The pack of our small quadcopter has to click into the belly and come out with two fingers. You're designing the tray that makes a cell into that pack. Positions are in mm from the drone's centre, y to the tail, z from the ground.

The bay is 20.9 x 66.3 at its mouth, centred at y 4, and narrows to 20.6 x 66.0 at its roof, z 13.4. The belly's outside is at z 1. At y 16 the bay has a window on each side, 18.8 long and reaching x ±12.35; the belly floor's upper face there, at z 2.7, is what you can catch on. The waist outside is at x ±15.4, and is notched 14 long at y 16 for fingers. The notch goes right through the floor into the window, so there is floor to catch on only at the window's two ends, about 2.4 long each.

Inside go a soft cell, 17 x 54 x 8.5 and 14.5 g, centred at y 2, and a plug with a 6 x 4.2 body at y 33.6. A separate lid 1 thick closes the top. The cell gets warm and swells a little. 100,000 a year.

The tray must be springy at two places and a plain box elsewhere. One ABS moulding does both.

The box is 20 x 65.4 mm with 0.95 mm walls, flush with the belly. Eight slots, 12 x 3.2 mm, let heat out. Three frames between them carry the cell 1 mm off the slots, and about 0.85 mm is left above it for swelling. Two ribs by the rear wall locate the plug and support the lid.

The latches hang from the rim, 0.95 mm thick and 9.5 mm free. Their barbs catch 0.45 mm beyond the windows' edges. To clear that, the root strains by 1.5 x 0.95 x 0.45 / 9.5² = 0.7%, which ABS bears repeatedly.

Each latch carries a finger grip that reaches x 15.9, 0.5 mm outside the waist. Its upper face leans in, so pinching also draws the pack down.

CAD program (build123d, mm):

```python
"""Battery holder."""

import math
from functools import cache
from build123d import *

BELLY = 1.0
FLOOR = 2.7
DECK = 14.4
WALL = 1.0
DRAFT = 0.6
HOLDER_W = 20.0
HOLDER_L = 65.4
HOLDER_Y = 4.0
HOLDER_WALL = 0.95
CEILING = DECK - WALL
GILLS, GILL_PITCH, GILL_W, GILL_L = 8, 7.0, 3.2, 12.0
FRAMES, FRAME_H, LID_T = 3, 1.0, 1.0  # frames between the gills carry the cell clear of them, and the lid
LATCH_Y, LATCH_W, LATCH_X, LATCH_T, BARB, LATCH_HOLE_X, LATCH_PLAY = 16.0, 18.0, 11.2, 0.95, 0.45, 12.35, 0.15
GRIP_W, GRIP_X, GRIP_TOP, GRIP_LEAN = 13.4, 15.9, 5.0, 0.6  # each latch's finger grip stands in a notch of the waist, 0.5 proud of it
CELL_W = 17.0
CELL_Y = 2.0
PLUG_Y = 33.6
PLUG_W = 6.0
PLUG_BODY_T = 4.2
HOLDER_FLOOR, HOLDER_TOP = BELLY + WALL, CEILING - 0.05
GRIP_RIDGE = FLOOR + LATCH_PLAY + 0.25


def tan(degrees):
    return math.tan(math.radians(degrees))


def grown(points, by):
    """The polygon with each side moved outward."""
    corners = [Vector(*p) for p in points]
    turn = math.copysign(1, sum(a.cross(b).Z for a, b in zip(corners, corners[1:] + corners[:1])))
    normals = [(b - a).normalized().cross(Vector(0, 0, turn)) for a, b in zip(corners, corners[1:] + corners[:1])]
    return [tuple(p + (m + n) * (by / (1 + m.dot(n))))[:2] for p, m, n in zip(corners, normals[-1:] + normals, normals)]


def prism(points, z0, z1, draft=DRAFT, plane=Plane.XY):
    """A drafted rib, pad or pocket from its root at z0 to its end at z1, where it has this outline."""
    ends = ((grown(points, abs(z1 - z0) * tan(draft)), z0), (points, z1))
    return Solid.make_loft([Wire.make_polygon([plane.from_local_coords((*p, z)) for p in outline]) for outline, z in ends], ruled=True)


def oblong(width, length, x=0.0, y=0.0):
    return [(x + a * width / 2, y + b * length / 2) for a, b in ((-1, -1), (1, -1), (1, 1), (-1, 1))]


def both_sides(shape):
    return [shape, shape.mirror(Plane.YZ)]


def latch_outline(grow=0.0):
    """The latch seen from the side: (y, z)."""
    return [(LATCH_Y + way * (LATCH_W / 2 + grow + (z - BELLY) * tan(DRAFT)), z) for way, z in ((-1, 0), (1, 0), (1, DECK), (-1, DECK))]


def finger_grip():
    """The left latch's grip. Its upper face leans in, so that pinching fingers draw the battery down."""
    with BuildPart() as grip:
        for z, back, narrow in ((BELLY, 0.05, 0.1), (GRIP_RIDGE, 0, 0), (GRIP_TOP, GRIP_LEAN, 0.1)):
            with BuildSketch(Plane.XY.offset(z)), Locations((LATCH_X + LATCH_T / 2, LATCH_Y)):
                Rectangle(GRIP_X - back - LATCH_X - LATCH_T / 2, GRIP_W - narrow, align=(Align.MIN, Align.CENTER))
        loft(ruled=True)
        inner, outer = LATCH_HOLE_X + BARB + 0.1, GRIP_X - GRIP_LEAN - WALL
        add(prism(oblong(outer - inner, GRIP_W - 2 * WALL - 0.2, (inner + outer) / 2, LATCH_Y), GRIP_TOP + 1, HOLDER_FLOOR), mode=Mode.SUBTRACT)
    return grip.part


def holder_room(inset=0.0):
    return prism(oblong(HOLDER_W - 2 * (HOLDER_WALL + inset), HOLDER_L - 2 * (HOLDER_WALL + inset), 0, HOLDER_Y), HOLDER_TOP + 1, HOLDER_FLOOR)


@cache
def make_battery_holder():
    top, floor = HOLDER_TOP, HOLDER_FLOOR
    with BuildPart() as holder:
        add(prism(oblong(HOLDER_W, HOLDER_L, 0, HOLDER_Y), top, BELLY))
        add(holder_room(), mode=Mode.SUBTRACT)
        with BuildSketch(), Locations((0, CELL_Y)), GridLocations(0, GILL_PITCH, 1, GILLS):
            SlotOverall(GILL_L, GILL_W)
        extrude(amount=floor + 1, mode=Mode.SUBTRACT)
        frame = prism(oblong(HOLDER_W - HOLDER_WALL, WALL), floor - 0.5, top - LID_T) - prism(oblong(CELL_W + 0.1, 4), top, floor + FRAME_H)
        with Locations((0, CELL_Y)), GridLocations(0, (GILLS / 2 - 1) * GILL_PITCH, 1, FRAMES):
            add(frame)
        # Latches hang from the rim; their barbs catch on the lower shell's floor at both sides of the grip, and let go when it is pinched
        outer, barb = LATCH_X + LATCH_T, FLOOR + LATCH_PLAY
        profile = [(HOLDER_W / 2 - 0.3, top), (outer - 0.1, top), (outer + 0.02, barb + 3), (LATCH_HOLE_X + BARB, barb + 0.5), (LATCH_HOLE_X + BARB, barb), (outer + 0.02, barb),
                   (outer, BELLY), (LATCH_X + 0.02, BELLY), (LATCH_X - 0.1, top - WALL), (HOLDER_W / 2 - 0.3, top - WALL)]
        add(both_sides(prism(profile, -40, 40, 0, Plane.XZ) & prism(latch_outline(), 0, 20, 0, Plane.YZ)))
        add(both_sides(finger_grip()))
        # Two ribs on the rear wall hold the plug, and carry the lid round it
        add(both_sides(prism(oblong(WALL, PLUG_BODY_T + 0.5, (PLUG_W + WALL) / 2 + 0.14, PLUG_Y + 0.25), floor - 0.5, top - LID_T)))
    return holder.part


result = make_battery_holder()
```
